Each rotor of a spraying drone has a speed controller lying on a plate on its arm, in the downwash. It needs a housing that also cools it, at 78 A steady and 150 A for seconds.

Datum: the plate's top; x is measured inboard from the motor's axis.
- Board: 128 × 50 × 2 mm, centred at x = 143, top face at 8 mm. Six M3 screws from below at x = 83 and 151, y = ±20.5, and x = 203.5, y = ±8.25.
- Transistors: 0.7 mm high, x = 99 to 134, to be cooled through a 1 mm pad.
- Three capacitors lie at x = 162 to 199, tops at 24 mm, under a 1.5 mm pad.
- Shunts at x = 79 to 99 need room up to 13 mm, and small parts at x = 134 to 207 up to 18 mm.
- Plate: six M3 threads at x = 87, 141 and 195, y = ±34.5. A 1 mm rubber mat lies between.
- Three 4.8 mm leads leave toward the motor.
- The spinning motor bell has a 72 mm radius and starts 10 mm up, with a 1.5 mm bevel.
- Hosed daily. 1,200 a year.

The heat has to go from flat transistors through a pad into fins, so I mill housing and heat sink as one piece of 6061-T6, with no joint in between.

Inside, the ceiling steps with the parts. Over the transistors it is at 9.7 mm, their height plus the pad. Over the capacitors it is at 25.5 mm. The case is 29 mm high, so the transistors have solid metal up to the fins. Ten grooves, 4 mm wide and 8 mm deep, run across, where the downwash leaves on both sides. The end over the capacitors stays smooth, since only 3.5 mm of roof is left there.

The rim stands on the plate as a 1.5 mm lip, and a recess 0.8 mm deep squeezes the 1 mm mat by a fifth. The screws seat on metal and the seal isn't overloaded.

The motor's bell overhangs this end. A 45° slope of 21 mm clears its bevelled edge by about 1 mm. The leads leave below it through an 18 × 7 mm slot. The mat can't shut that, so the slot is filled round the leads with neutral-cure silicone sealant before the case is first hosed.

The model, in FreeCAD:

```python
"""Controller case. The speed controller's heat sink; its board hangs on six posts, with the transistors' metal cans and the capacitors against gap pads.
z = 0 is the axis of the arm's tube, so the plate's top is at z = 34. x runs outward from the motor's axis, so the brief's x values are negative here."""

import FreeCAD as App
import Part
from FreeCAD import Vector
from math import acos, sin, tan

CLEAR = {3: 3.4, 4: 4.5, 5: 5.5, 6: 6.6, 8: 9}
CLAMP_TOP = 29
POD_T = 5
POD_TOP = CLAMP_TOP + POD_T
ESC_X, ESC_W, ESC_H = (-212, -70), 62, 29
ESC_FINS, ESC_FIN_PITCH, ESC_FIN_GAP, ESC_FIN_DEPTH, ESC_FIRST_FIN = 10, 7, 4, 8, -156
ESC_EAR_XS, ESC_EAR_Y, ESC_EAR_T = (-195, -141, -87), 34.5, 5
ESC_SCREWS = [(x, side * ESC_EAR_Y) for x in ESC_EAR_XS for side in (-1, 1)]
ESC_LIP = 1.5
MAT_SET = 0.8
ESC_BOARD = (128, 50)
ESC_BOARD_X = -143
ESC_BOARD_Z = 40
BOARD_T = 2
ESC_POSTS = [(-60.5, 8.25), (-8, 20.5), (60, 20.5)]
ESC_BOARD_SCREWS = [(x, side * y) for x, y in ESC_POSTS for side in (-1, 1)]
ESC_FET_XS = (13, 21, 31.5, 39.5)
ESC_FET_H = 0.7
GAP_PAD_T = 1
ESC_CAP_X = -37.5
ESC_CAP_L = 37
ESC_CAP_D = 16
CAP_PAD_T = 1.5


def holes(places, d, z0, z1):
    return [Part.makeCylinder(d / 2, z1 - z0, Vector(x, y, z0)) for x, y in places]


def block(xs, ys, zs):
    return Part.makeBox(xs[1] - xs[0], ys[1] - ys[0], zs[1] - zs[0], Vector(xs[0], ys[0], zs[0]))


def outline(corners):
    """A flat face through corners (x, y) or (x, y, radius)."""
    arcs, ends = [], []
    for before, corner, after in zip([corners[-1], *corners], corners, [*corners[1:], corners[0]]):
        at = Vector(corner[0], corner[1], 0)
        if len(corner) == 2:
            ends.append((at, at))
            arcs.append(None)
            continue
        back = (Vector(before[0], before[1], 0) - at).normalize()
        on = (Vector(after[0], after[1], 0) - at).normalize()
        half = acos(back.dot(on)) / 2
        start, end = at + back * (corner[2] / tan(half)), at + on * (corner[2] / tan(half))
        middle = at + (back + on).normalize() * (corner[2] * (1 / sin(half) - 1))
        ends.append((start, end))
        arcs.append(Part.Arc(start, middle, end).toShape())
    edges = []
    for arc, a, b in zip(arcs, ends, [*ends[1:], ends[0]]):
        if arc:
            edges.append(arc)
        if (a[1] - b[0]).Length > 1e-6:
            edges.append(Part.LineSegment(a[1], b[0]).toShape())
    return Part.Face(Part.Wire(edges))


def rounded(xs, ys, r):
    return [(xs[0], ys[0], r), (xs[1], ys[0], r), (xs[1], ys[1], r), (xs[0], ys[1], r)]


def both_sides(corners):
    return [*corners, *((c[0], -c[1], *c[2:]) for c in corners[::-1])]


def prism(corners, z0, z1):
    face = outline(corners)
    face.translate(Vector(0, 0, z0))
    return face.extrude(Vector(0, 0, z1 - z0))


BOARD_HOLES = [(ESC_BOARD_X + x, y) for x, y in ESC_BOARD_SCREWS]


def esc_ears():
    """The corners of the ears along one side of the case, and of the plate under it."""
    w, out = ESC_W / 2, ESC_EAR_Y + 4
    return [corner for x in ESC_EAR_XS for corner in ((x - 8, w, 4.5), (x - 3.5, out, 4), (x + 3.5, out, 4), (x + 8, w, 4.5))]


ESC_TOP, ESC_SLOPES, ESC_LEAD_SLOT, ESC_EDGE = POD_TOP + ESC_H, (12, 21), (18, 7), 5
ESC_SIDE = [(ESC_X[0], POD_TOP), (ESC_X[1], POD_TOP), (ESC_X[1], ESC_TOP - ESC_SLOPES[1]), (ESC_X[1] - ESC_SLOPES[1], ESC_TOP), (ESC_X[0] + ESC_SLOPES[0], ESC_TOP),
            (ESC_X[0], ESC_TOP - ESC_SLOPES[0])]
ESC_BOARD_TOP = ESC_BOARD_Z + BOARD_T
ESC_SINK_Z, GAP_PAD_X = ESC_BOARD_TOP + ESC_FET_H + GAP_PAD_T, (ESC_BOARD_X + ESC_FET_XS[0] - 4, ESC_BOARD_X + ESC_FET_XS[-1] + 4)
ESC_CEILING, ESC_CAP_XS = ESC_BOARD_TOP + ESC_CAP_D + CAP_PAD_T, [ESC_BOARD_X + ESC_CAP_X + side * ESC_CAP_L / 2 for side in (-1, 1)]
ESC_POCKET_X, ESC_POCKET_Y = [ESC_BOARD_X + side * (ESC_BOARD[0] / 2 + 0.5) for side in (-1, 1)], ESC_BOARD[1] / 2 + 0.5


def mat_outline(inset):
    return rounded((ESC_X[0] + inset, ESC_X[1] - inset), (inset - ESC_W / 2, ESC_W / 2 - inset), 6 - inset)


def esc_rooms():
    """What each room of the case holds, the level that it starts from, its ceiling and its plan."""
    (x0, x1), y, r = ESC_POCKET_X, ESC_POCKET_Y, 3.2
    (a, ay), (b, by), (c, cy) = ((ESC_BOARD_X + px, py) for px, py in ESC_POSTS)
    inboard = [(x0, ay - 3.5, r), (a + r, ay - 3.5, 3), (a + r, ay + 3.5, 3), (x0, ay + 3.5, r), (x0, y, r), (b - 4, y, r), (b - 4, by - 4, 3), (b + 4, by - 4, 3), (b + 4, y, r)]
    outboard = [(c - 4, y, r), (c - 4, cy - 4, 3), (x1, cy - 4, r)]
    return [("board", POD_TOP + MAT_SET, ESC_BOARD_TOP, rounded((x0, x1), (-y, y), r)), ("transistors", ESC_BOARD_TOP, ESC_SINK_Z, both_sides(inboard + outboard)),
            ("shunts", ESC_SINK_Z, ESC_BOARD_TOP + 5, both_sides([(GAP_PAD_X[1], y, r), *outboard])), ("small parts", ESC_SINK_Z, ESC_BOARD_TOP + 10, both_sides([*inboard, (GAP_PAD_X[0], y, r)])),
            ("capacitors", ESC_BOARD_TOP + 10, ESC_CEILING, rounded((ESC_CAP_XS[0] - 1, ESC_CAP_XS[1] + 1), (-y, y), r))]


w = ESC_W / 2
side_points = [Vector(x, -w, z) for x, z in ESC_SIDE]
case = Part.Face(Part.makePolygon(side_points + side_points[:1])).extrude(Vector(0, ESC_W, 0))
case = case.common(prism(mat_outline(0), POD_TOP, ESC_TOP))
end_points = [Vector(ESC_X[0], y, z) for y, z in [(-w, POD_TOP), (w, POD_TOP), (w, ESC_TOP - ESC_EDGE), (w - ESC_EDGE, ESC_TOP), (ESC_EDGE - w, ESC_TOP), (-w, ESC_TOP - ESC_EDGE)]]
case = case.common(Part.Face(Part.makePolygon(end_points + end_points[:1])).extrude(Vector(ESC_X[1] - ESC_X[0], 0, 0)))
case = case.fuse(prism(both_sides([(ESC_X[0], w, 6), *esc_ears(), (ESC_X[1], w, 6)]), POD_TOP, POD_TOP + ESC_EAR_T)).removeSplitter()
for k in range(ESC_FINS):
    x = ESC_FIRST_FIN + k * ESC_FIN_PITCH
    case = case.cut(block((x - ESC_FIN_GAP / 2, x + ESC_FIN_GAP / 2), (-w, w), (ESC_TOP - ESC_FIN_DEPTH, ESC_TOP)))
case = case.cut(prism(mat_outline(ESC_LIP), POD_TOP, POD_TOP + MAT_SET))
for _, start, ceiling, corners in esc_rooms():
    case = case.cut(prism(corners, start, ceiling)).removeSplitter()
case = case.cut(block((ESC_POCKET_X[1] - 1, ESC_X[1]), (-ESC_LEAD_SLOT[0] / 2, ESC_LEAD_SLOT[0] / 2), (POD_TOP, POD_TOP + ESC_LEAD_SLOT[1])))
for hole in holes(ESC_SCREWS, CLEAR[3], POD_TOP, POD_TOP + ESC_EAR_T) + holes(BOARD_HOLES, 3, ESC_BOARD_TOP, ESC_BOARD_TOP + 5):
    case = case.cut(hole)

result = case.removeSplitter()
Part.show(result)
```
